- Turns a microscope's focus gear, by coarse knobs at both ends or by a ball drive inside it.
- Datum: the arm's middle plane, distances along the shaft.
- Runs in a brass sleeve, bore 14.00 mm, from −31 to +21.75; it is pushed in from one end.
- Worm wheel: 24 teeth, module 0.8, 5 mm wide, centred at +3, axis 15.6 mm away.
- Three 8 mm balls, 120° apart at +26.5, their centres 5.49 mm from the axis. They push the shaft round; fixed races alone must place them lengthwise.
- A 2.98 mm shaft runs through the middle in two bushes, 6 mm outside and 4 long, one at each end.
- Knobs: 3 mm webs, inner faces at ±36, each clamped by an M10x0.75 nut 2.5 mm thick.
- Torque up to 0.24 N m. Greased, indoors.
- 30,000 a year.

Nearly every feature is round about one axis, so the shaft is turned from bar. Free-cutting steel is enough: at 6 mm radius 0.24 N m is 40 N, shared by three webs of about 7 mm² between the ball slots. It is blackened against rust.

The journals are 13.94 mm, which leaves 0.06 mm of play in the sleeve. The worm has a 12 mm pitch diameter and measures 13.6 mm over its thread, so it passes through the sleeve's bore. A 4 mm neck on each side, 9.8 mm across, lies below the thread's 10 mm root and lets the tool run out.

The ball slots are 8.05 mm wide, a close fit for driving, but give 0.4 mm of room each way along the shaft, so only the races place the balls. Each end is 10 mm across with two flats 8.5 mm apart, which carry the knob's torque, and is threaded for the nut.

The part in FreeCAD (millimetres):

```python
"""Worm shaft."""

import FreeCAD as App
import Part
from FreeCAD import Vector
from math import pi, radians, tan

UP = Vector(0, 0, 1)
SIDES = (-1, 1)
slope = lambda angle: tan(radians(angle))
RUNNING_PLAY = 0.06  # between a turned shaft and its bore, taken off the shaft
MODULE = 0.8
WORM_D = 12
BACKLASH = 0.08
LEAD = pi * MODULE
GEAR_Y = 3
WORM_HALF = 6
BALL_D = 8
BALL_Z = 26.5
BALL_SLOT = BALL_D + 0.05
BALL_FLOAT = 0.4
HUB_Z = 36
SHAFT_END = 42
FLATS = 8.5
SLEEVE_BORE = 14
JOURNAL_D = SLEEVE_BORE - RUNNING_PLAY
SHAFT_ENDS = [
    (2.5, SHAFT_END - 4),
    (3, SHAFT_END - 4),
    (3, SHAFT_END - 0.3),
    (3.3, SHAFT_END),
    (4.5, SHAFT_END),
    (5, SHAFT_END - 0.5),
    (5, HUB_Z),
    (JOURNAL_D / 2 - 0.3, HUB_Z),
    (JOURNAL_D / 2, HUB_Z - 0.3),
]
WORM_NECKS = [
    (JOURNAL_D / 2, GEAR_Y + WORM_HALF + 4),
    (4.9, GEAR_Y + WORM_HALF + 4),
    (4.9, GEAR_Y + WORM_HALF),
    (WORM_D / 2 + MODULE, GEAR_Y + WORM_HALF),
    (WORM_D / 2 + MODULE, GEAR_Y - WORM_HALF),
    (4.9, GEAR_Y - WORM_HALF),
    (4.9, GEAR_Y - WORM_HALF - 4),
    (JOURNAL_D / 2, GEAR_Y - WORM_HALF - 4),
]
WORM_SHAFT = SHAFT_ENDS + WORM_NECKS + [(r, -z) for r, z in reversed(SHAFT_ENDS)]


def tooth_gap(line, middle, play):
    """The gap between two straight-sided teeth that point to +y from the pitch line."""
    half = lambda y: LEAD / 4 + play / 2 + y * slope(20)
    return [(middle + s * half(y), line + y) for s, y in ((-1, -1.25 * MODULE), (1, -1.25 * MODULE), (1, 1.1 * MODULE), (-1, 1.1 * MODULE))]


path = Part.makeHelix(LEAD, LEAD, WORM_D / 2)
gap = [Vector(r, 0, z) for z, r in tooth_gap(WORM_D / 2, 0, BACKLASH)]
groove = Part.Wire(path.Edges).makePipeShell([Part.makePolygon(gap + gap[:1])], True, True)
groove = groove.rotated(Vector(0, 0, 0), UP, 90)

outline = [Vector(0, -r, z) for r, z in WORM_SHAFT]
shaft = Part.Face(Part.makePolygon(outline + outline[:1])).revolve(Vector(0, 0, 0), UP, 360)

r = BALL_SLOT / 2
top = BALL_Z + BALL_FLOAT
bottom = BALL_Z - BALL_FLOAT
slot_edges = [
    Part.Arc(Vector(0, r, top), Vector(0, 0, top + r), Vector(0, -r, top)).toShape(),
    Part.LineSegment(Vector(0, -r, top), Vector(0, -r, bottom)).toShape(),
    Part.Arc(Vector(0, -r, bottom), Vector(0, 0, bottom - r), Vector(0, r, bottom)).toShape(),
    Part.LineSegment(Vector(0, r, bottom), Vector(0, r, top)).toShape(),
]
ball_slot = Part.Face(Part.Wire(slot_edges)).extrude(Vector(8, 0, 0))
for a in (0, 120, 240):
    shaft = shaft.cut(ball_slot.rotated(Vector(0, 0, 0), UP, a))

flats = [
    Part.makeBox(12, 2, 10, Vector(-6, s * (FLATS / 2 + 1) - 1, e * (HUB_Z + 5) - 5))
    for s in SIDES
    for e in SIDES
]
for flat in flats:
    shaft = shaft.cut(flat)
shaft = shaft.removeSplitter()

for k in range(-3, 3):
    shaft = shaft.cut(groove.translated(Vector(0, 0, GEAR_Y + k * LEAD)))

result = shaft
Part.show(result)
```
